Two successive stages of a toy's gear train each need a gear that takes the drive from one axis and passes it on to the next, slower. One design should serve both places. Heights are in mm from the gear's back face.

- It turns freely on a fixed steel pin of 0.8 diameter, between stops at -0.1 and 4.2.
- Driven by a pinion of 9 teeth, module 0.3, shift +0.4, 20 degrees, 6.6 away, which covers at least -0.1 to 1.5.
- Drives a wheel of 35 teeth, module 0.3, shift -0.4, also 6.6 away, whose face lies at 2.0 to 3.3 in one place and 2.0 to 4.0 in the other.
- The fastest turns at 4,400 rpm. In a drop the slower one sees about 10 N mm.
- No lubricant, very little friction.
- 100,000 a year, two in each toy.

Both centre distances are 6.6 mm at module 0.3, so wheel and pinion have 35 and 9 teeth and each stage reduces by 3.9. Making the pinion long enough for the wider of the two driven wheels, to 4.1 mm, lets one tool serve both places.

The wheel is 1.3 mm wide. A collar 0.4 mm high stiffens the step to the pinion and ends 0.3 mm below the driven wheel. The pinion's teeth are shifted outward by 0.4 modules for thicker roots, and all roots are fully round. In the drop they carry 10 / 1.35 = 7.4 N.

Acetal runs dry on steel; the bore is 0.85 mm, for 0.05 of play on the pin. It is moulded in a three-plate tool, which feeds the wheel evenly through its web instead of from one edge and so helps keep it round. The web is sunk 0.45 mm in the back face, between radii of 2.5 and 3.9, so the gate scars can't rub on a stop.

CAD program (FreeCAD, mm):

```python
"""Compound gear."""

import math
import FreeCAD as App
import Part
from FreeCAD import Vector

DRAFT = 1.0
GAP = 0.2  # end float
LEAD_IN = 0.3
MODULE = 0.3
PRESSURE_ANGLE = 20
SHIFT = 0.4
BACKLASH, TIP_GAP, STUB = 0.2, 0.3, 0.9  # in modules; the pinions' teeth are shortened to keep a tip land
PINION_TEETH = 9
WHEEL_TEETH = 35
THIRD_FACE = 2.0
FACE = 1.3
LAYER_GAP = 0.7
COLLAR_LONG = 0.4
WEB = (2.5, 3.9)
GATE_RECESS = 0.45
GEAR_PIN = 0.8
GEAR_PLAY = 0.05


def step(length, angle):
    return Vector(length * math.cos(math.radians(angle)), length * math.sin(math.radians(angle)), 0)


GEAR_LONG = FACE + LAYER_GAP + THIRD_FACE + GAP / 2  # each pinion spans the wheel that it drives


def post(z, d, length, taper):
    """Round boss or cored hole of diameter d at height z; a negative length goes down."""
    end = d / 2 - abs(length) * math.tan(math.radians(taper))
    return Part.makeCone(d / 2, end, abs(length), Vector(0, 0, z), Vector(0, 0, math.copysign(1, length)))


def socket(z, d, depth, lead_in=LEAD_IN):
    """Hole with a lead-in, down from height z."""
    hole = Part.makeCylinder(d / 2, depth, Vector(0, 0, z - depth))
    return hole.fuse(post(z, d + lead_in, -lead_in, 30))


def toothed(teeth, module):
    """A spur outline with a tooth on +x; each flank is an arc through three points of the involute, and each root is fully round."""
    shift, addendum, mate, thinner = (SHIFT, STUB, 1, 0) if teeth == PINION_TEETH else (-SHIFT, 1, STUB, BACKLASH)
    pitch, pressure = module * teeth / 2, math.radians(PRESSURE_ANGLE)
    base, root, tip = pitch * math.cos(pressure), pitch + module * (shift - mate - TIP_GAP), pitch + module * (shift + addendum)
    thick = module * (math.pi / 2 + 2 * shift * math.tan(pressure) - thinner)

    def half_angle(radius):
        roll = math.acos(min(base / radius, 1))
        return math.degrees(thick / (2 * pitch) + math.tan(pressure) - pressure - math.tan(roll) + roll)

    flank = (base, base + 0.4 * (tip - base), tip)
    edges = []
    for k in range(teeth):
        turn, after = 360 * k / teeth, 360 * (k + 1) / teeth
        rise = [step(r, turn - half_angle(r)) for r in flank]
        fall = [step(r, turn + half_angle(r)) for r in reversed(flank)]
        edges += [
            Part.Arc(*rise).toShape(),
            Part.LineSegment(rise[-1], fall[0]).toShape(),
            Part.Arc(*fall).toShape(),
            Part.Arc(fall[-1], step(root, (turn + after) / 2), step(base, after - half_angle(base))).toShape(),
        ]
    return Part.Face(Part.Wire(edges))


def sunken_web(z, depth):
    return post(z, 2 * WEB[1], depth, 5).cut(post(z, 2 * WEB[0], depth, -5))


face = FACE
pinion_module = MODULE
long = GEAR_LONG
pin = GEAR_PIN

wheel = toothed(WHEEL_TEETH, MODULE).extrude(Vector(0, 0, face))
collar = post(face, pinion_module * (PINION_TEETH + 4), COLLAR_LONG, DRAFT)
pinion = toothed(PINION_TEETH, pinion_module).extrude(Vector(0, 0, long))

gear = wheel.fuse(collar).fuse(pinion).removeSplitter()
gear = gear.cut(sunken_web(0, GATE_RECESS))
gear = gear.cut(socket(long, pin + GEAR_PLAY, long))

result = gear.removeSplitter()
Part.show(result)
```
